A hollow robot motor has an encoder on its rear end and a fixed tube for cables through its middle. This part shields the one and holds the other. Depths run rearward from the end cap's rim, which is 82 mm across. Angles run clockwise as seen from the rear.
- End cap: step 66.96 mm, 1.5 high; four M3 at 38 mm radius from 45°.
- Encoder: 66 mm across, ends at 10; its 6 mm connector sticks out to 25, at 29.5 mm radius, −25°.
- Tube: 21 mm outside, 20 inside, up to 147 long, ends at 21.5. It is fixed only here; the far end is guided.
- Moving cables leave the tube and must not chafe.
- On the rear face: cable clamp, two M3 at 22 mm radius, 0° and 180°; motor socket, two M3 17 apart across the lead hole.
- Lead hole: 29.5 mm radius, −100°, grommet 6 mm with 8 × 1.2 flange.
- 1,600 a year.

A long tube held at one end needs a deep seat, and that sets the thickness of the rear wall. The seat is 10 mm deep and 21.05 mm wide, which leaves a thin film for adhesive. Beyond it a 2.5 mm lip narrows to the tube's own 20 mm bore and is rounded by 2 mm, so the cables never touch the tube's cut end.

That makes a 12.5 mm wall, thick enough for 6 mm deep M3 threads for clamp and socket without breaking through.

The shape is round, so I turn it from 6061 bar, drill it and anodise it. The encoder room is 67 mm across and centres on the cap's step. Round it the wall is 1.5 mm. Keeping the body to 70 mm leaves a 4 mm thick flange out to 82, where 5.5 mm screw heads just fit beside the body.

The model, in CadQuery:

```python
"""Encoder cover."""

import math
import cadquery as cq


def polar(radius, angle, centre=(0, 0)):
    return centre[0] + radius * math.cos(math.radians(angle)), centre[1] + radius * math.sin(math.radians(angle))


def ring(radius, count, start=0, centre=(0, 0)):
    return [polar(radius, start + 360 * k / count, centre) for k in range(count)]


PITCH = {3: 0.5, 4: 0.7, 5: 0.8, 6: 1, 8: 1.25}
CLEAR = {3: 3.4, 4: 4.5, 5: 5.5, 6: 6.6, 8: 9, 10: 11}
LEAD_IN = 0.5
HOUSING_D = 82
CAP_PILOT = 1.5
CAP_CIRCLE = 38
CAP_HOLES = ring(CAP_CIRCLE, 4, 45)
LINER_D = 21
LINER_WALL = 0.5
LINER_SEAT = 10
LINER_BOND = 0.05
LINER_BORE, MOUTH_LIP, MOUTH_R = LINER_D - 2 * LINER_WALL, 2.5, 2  # the liner is the tube for the cables; a rounded lip covers its rear end
ENCODER_ROOM_D, ENCODER_ROOM, ENCODER_COVER_D, ENCODER_COVER_FLANGE, COVER_THREAD = 67, 10, 70, 4, 6
ENCODER_COVER_DEEP = ENCODER_ROOM + LINER_SEAT + MOUTH_LIP
LEAD_CIRCLE, LEAD_ANGLE, LEAD_HOLE, SOCKET_HOLE, GROMMET_D, GROMMET_RIM = 29.5, -100, 6, 7, 8, 1.2
LEAD_AT, ENCODER_SOCKET_AT = polar(LEAD_CIRCLE, LEAD_ANGLE), polar(LEAD_CIRCLE, -25)
MOTOR_SOCKET_SPAN = 17
MOTOR_SOCKET_HOLES = ring(MOTOR_SOCKET_SPAN / 2, 2, LEAD_ANGLE + 90, LEAD_AT)
COLLAR_SPAN = 44
COLLAR_HOLES = ring(COLLAR_SPAN / 2, 2)


def drill_depth(size, depth):
    return depth + 2 * PITCH[size]


def blind_hole(d, depth, drill, drilled):
    """A tapped or reamed hole above z = 0, with the drill's run-out and point."""
    return (
        cq.Workplane("XZ")
        .polyline([(0, 0), (d / 2, 0), (d / 2, depth), (drill / 2, depth), (drill / 2, drilled), (0, drilled + 0.18 * drill)])
        .close()
        .revolve(360, (0, 0, 0), (0, 1, 0))
    )


def tapped(size, depth):
    return blind_hole(size, depth, size - PITCH[size], drill_depth(size, depth))


# z = 0 lies on the end cap's rim; rearward is -z, so a depth of 10 is z = -10.
floor, bottom = -CAP_PILOT - ENCODER_ROOM, -CAP_PILOT - ENCODER_COVER_DEEP
rim = cq.Workplane("XY")
rear = cq.Workplane("XY", origin=(0, 0, bottom))

# flange and body
body = rear.circle(ENCODER_COVER_D / 2).extrude(-bottom).faces("<Z").edges().chamfer(LEAD_IN)
cover = rim.circle(HOUSING_D / 2).extrude(-ENCODER_COVER_FLANGE).edges("%CIRCLE").chamfer(LEAD_IN).union(body)

# encoder room, liner seat and mouth
cover = cover.faces(">Z").workplane().hole(ENCODER_ROOM_D, -floor)
cover = cover.faces(">Z").edges(cq.selectors.RadiusNthSelector(0)).chamfer(0.3)
cover = cover.faces(">Z").workplane().hole(LINER_D + LINER_BOND, LINER_SEAT - floor)
cover = cover.edges(
    cq.selectors.BoxSelector((-LINER_D, -LINER_D, floor - 1), (LINER_D, LINER_D, floor + 1), boundingbox=True)
).chamfer(LEAD_IN)
cover = cover.faces(">Z").workplane().hole(LINER_BORE)
cover = cover.faces("<Z").edges(cq.selectors.RadiusNthSelector(0)).fillet(MOUTH_R)

# screw, lead and socket holes
cover = (
    cover.copyWorkplane(rim).pushPoints(CAP_HOLES).hole(CLEAR[3])
    .copyWorkplane(rim).pushPoints([LEAD_AT]).hole(LEAD_HOLE)
    .copyWorkplane(rear).pushPoints([LEAD_AT]).circle(GROMMET_D / 2).cutBlind(GROMMET_RIM)
    .copyWorkplane(rim).pushPoints([ENCODER_SOCKET_AT]).hole(SOCKET_HOLE)
)

# threads in the rear face
thread = tapped(3, COVER_THREAD)
for x, y in COLLAR_HOLES + MOTOR_SOCKET_HOLES:
    cover = cover.cut(thread.translate((x, y, bottom)))

result = cover
```
